Please design the rear armour shell for the right thigh of a rigid standing figure; 50 a year.

All heights are below the hip point on the axis of the leg's post. The post is 30 mm square and has 4.5 mm holes from front to back at 165 and 255 mm. A front shell meets this one at the post's centre plane and holds 8 mm long M4 inserts against the post's front face. The screws are M4 × 45, from behind.

The styled surface lies 58 mm behind the axis at 110 mm, 44 at 195, 36 at 270 and 38 at 330. Its width is 152 mm at 110 and 88 at 330. Above, on the outer side, a hip plate's edge slopes down to about 75 mm. Below, the calf's armour starts at about 412 mm, and the knee between them should show. Visitors may touch it.

The shell is printed in PA12 with a 3 mm wall, because its bosses and free-form edges come at no extra cost and 50 a year won't carry a mould. It is sanded, primed and painted.

Two 13 mm bosses stand on the post's rear face. With a 7 mm floor under each head, the 45 mm screw passes 7 mm of nylon and 30 mm of post, then fills the 8 mm insert. Tightening it draws both halves onto the post, so neither needs fixings of its own. A 0.4 mm setback from the centre plane keeps the painted edges apart.

The upper edge peaks near the post and falls away to both sides; on the outer side it follows the hip plate's slope below it. Left bare, the peak is a 66° point in a 3 mm wall, where a visitor's hand can catch on it. So it is rounded to a 5 mm radius, which lowers it by 4 mm, to 15 mm below the hip point. The lower edge is almost level, about 387 mm down. That leaves a strip of the knee in view and stays over 20 mm above the calf's armour.

The model, in CadQuery:

```python
"""Right thigh rear."""

import math
import cadquery as cq

LEG_WALL = 3
SEAM = 0.4  # each half of a shell stands back from its parting by this
SCREW_HOLE, SCREW_HEAD = 4.5, 7
POST = 30
THIGH_SCREWS = (-165, -255)
BOSS_FLOOR = 7
THIGH = [(-400, -51, 39, -60, 44, 2.3), (-330, -51, 37, -64, 38, 2.3), (-270, -54, 42, -72, 36, 2.2), (-195, -63, 59, -88, 44, 2.2),
         (-110, -75, 77, -99, 58, 2.2), (-45, -72, 81, -98, 62, 2.2), (15, -64, 77, -94, 62, 2.3), (65, -54, 68, -87, 56, 2.4),
         (115, -41, 55, -78, 46, 2.6), (160, -26, 38, -68, 34, 2.8)]


def stations(rows, count):
    """Rows at even steps, on curves that pass through the given ones and never overshoot them."""
    flat = [(*r, (r[3] + r[4]) / 2) for r in rows]
    steps = [math.hypot(b[0] - a[0], max(abs(v - u) for u, v in zip(a[1:5], b[1:5]))) for a, b in zip(flat, flat[1:])]
    rates = [[(v - u) / h for u, v in zip(a, b)] for a, b, h in zip(flat, flat[1:], steps)]
    slopes = [rates[0], *([2 * p * q / (p + q) if p * q > 0 else 0 for p, q in zip(a, b)] for a, b in zip(rates, rates[1:])), rates[-1]]
    out = []
    for i in range(count):
        s, k = i * sum(steps) / (count - 1), 0
        while k < len(steps) - 1 and s > steps[k]:
            s, k = s - steps[k], k + 1
        t, h = s / steps[k], steps[k]
        out.append([(1 + 2 * t) * (1 - t) ** 2 * a + t * (1 - t) ** 2 * h * p + t * t * (3 - 2 * t) * b + t * t * (t - 1) * h * q
                    for a, b, p, q in zip(flat[k], flat[k + 1], slopes[k], slopes[k + 1])])
    return out


def inset(rows, wall):
    """The same stations, one wall further in."""
    out = []
    for k, row in enumerate(rows):
        a, b = rows[max(k - 1, 0)], rows[min(k + 1, len(rows) - 1)]
        leans = [math.atan2((b[i] - a[i]) * (-1) ** i, b[0] - a[0]) for i in range(1, 5)]
        rise = wall * math.sin(min(leans, key=abs) if min(leans) * max(leans) > 0 else 0)
        sides = [row[i] - (-1) ** i * (wall - rise * math.sin(lean)) / math.cos(lean) for i, lean in enumerate(leans, 1)]
        out.append([row[0] + rise, *sides, *row[5:]])
    return out


def sculpt(rows, wall=0, count=20, around=28):
    """A smooth solid through rows; with a wall, the room inside it."""
    wires = []
    for z, x0, x1, y0, y1, n, mid in inset(stations(rows, count), wall):
        points = []
        for k in range(around):
            t = math.tau * k / around
            s, c = math.sin(t), math.cos(t)
            r = (abs(s) ** n + abs(c) ** n) ** (-1 / n)
            points.append(cq.Vector((x0 + x1) / 2 - (x1 - x0) / 2 * r * s, mid + (y1 - mid if c > 0 else mid - y0) * r * c, z))
        edge = cq.Edge.makeSpline(points, periodic=True, parameters=list(range(around + 1)))
        wires.append(cq.Wire.assembleEdges([edge]))
    return cq.Workplane(obj=cq.Solid.makeLoft(wires))


def rods(y, length, d):
    """A rod on each screw's axis, from y towards the rear."""
    return (
        cq.Workplane("XZ", origin=(0, y, 0))
        .pushPoints([(0, z) for z in THIGH_SCREWS])
        .circle(d / 2)
        .extrude(-length)
    )


# no hand catches on its round peak
top = (
    cq.Workplane("XZ", origin=(0, 120, 0))
    .polyline([(1, -11), (95, -103), (95, -420), (-95, -420), (-95, -96), (-60, -120), (-22, -72)])
    .close()
    .extrude(240)
    .edges(cq.selectors.NearestToPointSelector((1, 0, -11))).fillet(5)
    .edges(cq.selectors.NearestToPointSelector((-60, 0, -120))).fillet(22)
    .edges(cq.selectors.NearestToPointSelector((-22, 0, -72))).fillet(90)
)

arch = (
    cq.Workplane("YZ", origin=(-100, 0, 0))
    .polyline([(-120, 20), (-120, -296), (-48, -330), (-8, -385), (80, -390), (80, 20)])
    .close()
    .extrude(200)
    .edges(cq.selectors.NearestToPointSelector((0, -48, -330))).fillet(40)
    .edges(cq.selectors.NearestToPointSelector((0, -8, -385))).fillet(20)
)

rear = cq.Workplane().box(300, 150 - SEAM, 1300, centered=False).translate((-150, SEAM, -1000))

# Screws from behind pass the post and draw both halves onto it.
foot = POST / 2
room = sculpt(THIGH, LEG_WALL).cut(rods(foot, 130, 13), clean=False)

left = (
    sculpt(THIGH)
    .intersect(rear, clean=False)
    .intersect(top, clean=False)
    .intersect(arch, clean=False)
    .cut(room, clean=False)
    .cut(rods(foot - 1, BOSS_FLOOR + 1, SCREW_HOLE), clean=False)
    .cut(rods(foot + BOSS_FLOOR, 90 - BOSS_FLOOR, SCREW_HEAD + 0.8), clean=False)
)

result = left.mirror("YZ")
```
